- Couples the two ends of a keycap 2 or 2.25 units long: when one end goes down, it takes the other with it.
- Datum: the part's turning axis. Two guides stand 23.8 mm apart, centre to centre.
- Each guide has a snap clip on the axis, bore 1.7 mm, mouth 1.4 mm. The clip starts 1.75 mm inward of the guide's centre plane.
- In each centre plane a slider's jaw, 1.85 mm high at its throat, lies 8.3 mm behind the axis. It moves 4 mm, from 3.35 mm above the axis to 0.65 mm below. The slider is closed 10.6 mm behind the axis.
- Each jaw loads the part with up to 7 N, in opposite directions.
- Damp hands, no lubrication, 200,000 a year.

A torsion bar with two arms does this in one piece: a U of round wire, cut and bent on a wire former. Stainless steel 304 needs no plating, which would wear off in the clips and jaws.

The diameter is 1.6 mm, so it turns in the 1.7 mm bore and snaps through the 1.4 mm mouth. At 7 N on an 8.3 mm lever the torque is 58 N·mm, and the bar's shear stress 16 × 58 / (π × 1.6³) = 72 MPa. The bar twists by 0.028 rad over its length, about 0.2 mm at the jaw, so the cap stays close to level.

Bends have a centre-line radius of 1.6 mm, one diameter. They end just before the clips begin at 1.75 mm, so only straight wire turns in the bore.

Arms are 10 mm long. At the top of the stroke the throat lies 8.95 mm along the arm, so the wire can't slip out, and its tip stays about 0.6 mm short of the slider's closed side.

The part in FreeCAD (millimetres):

```python
"""Short wire."""

import math

import FreeCAD as App
import Part
from FreeCAD import Vector

SHORT_SPAN = 23.8
WIRE_D = 1.6
WIRE_R = 1.6
ARM_L = 10
span = SHORT_SPAN

bend = WIRE_R * (1 - math.sqrt(0.5))

p1 = Vector(-span / 2, ARM_L, 0)
p2 = Vector(-span / 2, WIRE_R, 0)
p3 = Vector(-span / 2 + WIRE_R, 0, 0)
p4 = Vector(span / 2 - WIRE_R, 0, 0)
p5 = Vector(span / 2, WIRE_R, 0)
p6 = Vector(span / 2, ARM_L, 0)

path = Part.Wire([
    Part.LineSegment(p1, p2).toShape(),
    Part.Arc(p2, Vector(-span / 2 + bend, bend, 0), p3).toShape(),
    Part.LineSegment(p3, p4).toShape(),
    Part.Arc(p4, Vector(span / 2 - bend, bend, 0), p5).toShape(),
    Part.LineSegment(p5, p6).toShape(),
])

profile = Part.Wire([Part.makeCircle(WIRE_D / 2, p1, Vector(0, -1, 0))])
wire = path.makePipeShell([profile], True, False)

result = wire
Part.show(result)
```
